Datum: the motor's end face, distances along its shaft.

- Drives a drone's rotor gear from a small electric motor, stepping speed down 6 to 1.
- Motor shaft: 1 mm, knurled, ends at 5 mm. A boss on the motor reaches 0.6 mm.
- Mating gear: acetal, 54 teeth, module 0.3, 20° pressure angle, profile shift -0.4, between 2.4 and 4.4 mm. Its axis is 9.45 mm away, and it slides into mesh from the shaft's end.
- With the pinion on, the motor is lowered into its seat, and the pinion passes through a 4 mm hole in the floor.
- 1.0 mN m peak, up to 29,400 rpm, dry, near a warm motor.
- 400,000 a year.

A 6 to 1 step from 54 teeth calls for 9. So few teeth would be deeply undercut, so the profile is shifted by +0.4. With the gear's -0.4 the centres stay at 9.45 mm. The tips measure 3.5 mm across and pass the 4 mm hole.

PA6 runs dry against the gear, and moulding gives finished teeth at 400,000 a year. The tooth load is only 1.0 / 1.35 = 0.74 N.

The pinion is 3.4 mm long and flush with the shaft's end, so it overlaps the 2 mm gear on both sides. The teeth are chamfered 0.4 mm at that end, outside the gear's width, and the gear slides on without catching. The bore is 0.97 mm, a 0.03 mm press on the knurl, with a lead-in toward the motor. It leaves 0.58 mm of wall under the teeth.

The part in build123d (millimetres):

```python
"""Pinion, on its own axis. The motor's end face is at z = -2, and its shaft points down to z = -7."""

from math import acos, cos, pi, radians, sin, tan
from build123d import *

MODULE = 0.3
PINION_TEETH = 9
SHIFT = 0.4
BACKLASH = 0.08
MOTOR_SHAFT = 1
PINION_Z, PINION_W, TOOTH_LEAD = -7, 3.4, 0.4  # the pinion is pressed flush with the end of the motor's shaft
KNURL_GRIP = 0.03
LEAD_IN = 0.3
UP = (Align.CENTER, Align.CENTER, Align.MIN)
CUT = Mode.SUBTRACT


def rod(d, low, high, mode=Mode.ADD):
    """A straight pin or seat between two heights."""
    with Locations((0, 0, low)):
        Cylinder(d / 2, high - low, align=UP, mode=mode)


def mouth(d, z, way, size=LEAD_IN, mode=Mode.SUBTRACT):
    """The lead-in of a bore that opens at height z, upward for way 1 and downward for -1."""
    with Locations((0, 0, z - way * size / 2)):
        Cone(*(d / 2, d / 2 + size)[::way], size, mode=mode)


def involute(teeth, shift, addendum):
    """The outline of a 20 degree spur gear, with a tooth on +x."""
    pitch, pressure = MODULE * teeth / 2, radians(20)
    base, root, tip = pitch * cos(pressure), pitch + MODULE * (shift - 1.35), pitch + MODULE * (shift + addendum)
    thickness = MODULE * (pi / 2 + 2 * shift * tan(pressure)) - BACKLASH / 2

    def half_angle(r):
        roll = acos(min(base / r, 1))
        return thickness / (2 * pitch) + tan(pressure) - pressure - tan(roll) + roll

    def point(r, angle):
        return (r * cos(angle), r * sin(angle))

    up, down = [[point(r, way * half_angle(r)) for r in (root, (root + tip) / 2, tip)] for way in (-1, 1)]
    with BuildLine() as tooth:
        ThreePointArc(*up)
        Line(up[-1], down[-1])
        ThreePointArc(*down)
        Line(down[0], point(root, 2 * pi / teeth - half_angle(root)))
    return Face(Wire([edge.rotate(Axis.Z, 360 * k / teeth) for k in range(teeth) for edge in tooth.edges()]))


def tooth_lead(teeth, shift, end, way):
    """The ring that chamfers the ends of the teeth at that height, so that they slide into mesh."""
    tip = MODULE * (teeth / 2 + shift + 1)
    with BuildPart() as ring:
        with BuildSketch(Plane.XZ):
            Polygon((tip - TOOTH_LEAD, end), (tip + TOOTH_LEAD, end), (tip + TOOTH_LEAD, end - 2 * way * TOOTH_LEAD), align=None)
        revolve(axis=Axis.Z)
    return ring.part


with BuildPart() as pinion:
    extrude(Pos(0, 0, PINION_Z) * involute(PINION_TEETH, SHIFT, 0.9), PINION_W, dir=(0, 0, 1))
    add(tooth_lead(PINION_TEETH, SHIFT, PINION_Z, -1), mode=CUT)
    rod(MOTOR_SHAFT - KNURL_GRIP, PINION_Z, PINION_Z + PINION_W, CUT)
    mouth(MOTOR_SHAFT - KNURL_GRIP, PINION_Z + PINION_W, 1, LEAD_IN / 2)

result = pinion.part
```
